Two lifting arms stand 3,840 mm apart and must swing as one, but only one end of their common pivot is driven. This part ties them together.

All positions are from its middle, the same on both sides.
- Arm plates, two to an arm, 15 thick with bores of 245.3: centred at 1,837.5 and 2,002.5.
- Inside each end, two 20 mm discs hold a stub shaft: centred at 1,750 and 1,995. They are cut to suit this part, and both must be joined to it firmly.

In normal work 14 kN m enters at the driven end and half of it goes on to the far arm. Take 20 kN m for strength. The arms' tops, 2,010 from the pivot, may differ by 9 mm at most. Twelve a year.

Twist settles this part. With 7 kN m over 3,840 mm, a round tube of 245 x 10 turns 0.19°, which is 6.6 mm at the arm tops. A 5 mm wall would give about 12 and miss the limit. Strength is no issue: 20 kN m makes 24 MPa of shear in the plain tube.

A round closed section is the stiffest in torsion for its weight. It may not enter the arm plates' bores as it comes: the stock tube is 244.5 x 10, and at the mill's usual tolerance of 1% it can measure 246.9, against bores of 245.3. So measure the tube before the arm plates are cut, and make their bores 0.3 larger than its largest diameter. The tube is S235, because the plates and discs are welded to it. It is sawn to 4,040, so it stands 10 proud of the outer arm plates and leaves room for a fillet.

The outer discs can be welded from the open ends. The inner ones lie 270 inside, where no torch reaches. Three 20 mm holes at 120° over each of them let it be plug-welded from outside.

The model, in build123d:

```python
"""Torque tube, along z from one end at z = 0; its middle is at z = 2020."""

from build123d import *

TORQUE_D, TORQUE_WALL, TORQUE_HALF = 245, 10, 2020
DISC_IN = 25
DISC_SPAN = 245
PLUG_WELD = 20
UP = (Align.CENTER, Align.CENTER, Align.MIN)


def ring_section(outside, inside):
    with BuildSketch() as section:
        Circle(outside / 2)
        Circle(inside / 2, mode=Mode.SUBTRACT)
    return section.sketch


with BuildPart() as tube:
    extrude(ring_section(TORQUE_D, TORQUE_D - 2 * TORQUE_WALL), amount=2 * TORQUE_HALF)
    with Locations(*[Pos(0, 0, TORQUE_HALF + s * (TORQUE_HALF - DISC_IN - DISC_SPAN)) * Rot(0, 0, turn) * Rot(0, 90, 0) for s in (-1, 1) for turn in (0, 120, 240)]):
        Cylinder(PLUG_WELD / 2, TORQUE_D, align=UP, mode=Mode.SUBTRACT)

result = tube.part
```
